- Closes one end of a grounded steel rack case; the same part should serve both ends.
- The case is a folded channel of 1.6 mm DC01 steel, 90 mm deep and 42 mm high outside, with inner bend radii of 0.8 mm. Two top flanges, each 14 mm wide, leave a 62 mm gap between them. A flat lid lies on the flanges.
- The plate may not stand out past the channel's end.
- Measured from that end, the nearest opening in the front or rear wall starts at 15.6 mm.
- It must be permanently fixed and electrically bonded, and is painted together with the case.
- No outside load beyond handling. Dry rooms.
- 40,000 a year.

Permanent, bonded and painted with the case points to spot welding, so the plate is the same 1.6 mm DC01 steel, blanked and folded in a die.

Two laps turn inward and lie flat against the insides of the front and rear walls. They are 14 mm long: room for two welds each, and still 1.6 mm short of the nearest opening.

The folded part is 37.2 mm high, which keeps it clear of the channel's bends at top and bottom. That alone would leave a slot above and below, so the middle of the plate is taller. It stands on the floor and rises between the top flanges with 0.4 mm of play at each side, ending 0.4 mm under the lid.

The plate is symmetrical front to back, so turning it round makes the other end.

The model, in CadQuery:

```python
"""End plate."""

import cadquery as cq

DEPTH = 90
HEIGHT = 42
SHEET, BEND_R = 1.6, 0.8
CORNER = SHEET + BEND_R
MID = HEIGHT / 2
FLANGE, END_LAP, END_PLAY = 14, 14, 0.4


def bent_end():
    """Bent sheet of an end plate: its laps lie inside the front and rear walls."""
    width = DEPTH - 2 * SHEET
    height = 2 * (MID - CORNER)
    middle = cq.Workplane("XY", origin=(0, 0, MID))
    inside = (
        middle.box(END_LAP, width - 2 * SHEET, height, centered=(False, True, True))
        .edges("|Z and <X")
        .fillet(BEND_R)
        .translate((SHEET, 0, 0))
    )
    return (
        middle.box(END_LAP, width, height, centered=(False, True, True))
        .edges("|Z and <X")
        .fillet(CORNER)
        .cut(inside)
    )


def end_tongues():
    """They stand on the floor, and fill the gap between the top flanges."""
    height = HEIGHT - SHEET - END_PLAY
    return (
        cq.Workplane("YZ")
        .center(0, SHEET + height / 2)
        .rect(DEPTH - 2 * (FLANGE + END_PLAY), height)
        .extrude(SHEET)
        .edges("|X")
        .fillet(BEND_R / 2)
    )


plate = bent_end().union(end_tongues())

result = plate
```
